Where two links of a robot arm meet at a turning joint, a 0.8 mm seam is left open. Keep splashed milk and cleaning water out of it, to IP54.

Take z = 0 at the face of the fixed link. The turning link's face is at z = −0.8, and it surrounds the joint as a shroud. From that face to z = −5.3 the shroud is bored to 83 mm, and beyond that to 81 mm. Inside it stands the fixed outer ring of the joint's bearing, ground steel, 80 mm in diameter, from z = −6 to 0. The seam's width varies a little from arm to arm.

The joint turns at up to 135°/s, and up to a full turn each way. Its torque is needed for the load, so drag must stay small. There may be grease nearby. Three joints an arm, 4,500 seals a year.

The seam varies in width, so I don't seal across it. A lip runs on the bearing's ground rim instead, where a shift along the axis changes nothing.

Nitrile stands grease and water and moulds well in this thin section. The heel is a ring 1.7 mm high and about 1 mm thick that fits the 83 mm bore with 0.02 mm a side for adhesive. It stands on the step at z = −5.3, so it can't be pushed in too far.

From the heel the lip leans inward and toward the seam, and touches at z = −1.6, 0.8 mm inside the shroud's mouth. Water that presses from outside pushes it onto the rim. As moulded it is 0.2 mm a side smaller than the rim. That light squeeze, on a slim lip, keeps the drag low, and at 135°/s the rim passes at only π × 80 × 135/360 = 94 mm/s.

The model, in OpenSCAD:

```openscad
// Large seam seal.

$fn = 192;

SEAM_GAP = 0.8;
// of the seam seals: their seat beyond the output bearing, its floor, and the lip
LIP_SEAT = 1.5;
LIP_FLOOR = -5.3;
LIP_SQUEEZE = 0.2;

gear_d = 80;  // size 17

// A rubber ring, bonded in the shroud. Its lip runs on the ground rim of the output bearing,
// whatever the width of the seam. Drawn as moulded.
module seam_seal_outline() {
    r = gear_d / 2;
    heel = LIP_FLOOR + 1.7;
    lip = -SEAM_GAP - 0.8;
    polygon([
        [r + 0.5, LIP_FLOOR],
        [r + LIP_SEAT - 0.02, LIP_FLOOR],
        [r + LIP_SEAT - 0.02, heel],
        [r + 0.6, lip + 0.3],
        [r - LIP_SQUEEZE, lip],
        [r + 0.5, heel]
    ]);
}

rotate_extrude()
    seam_seal_outline();
```
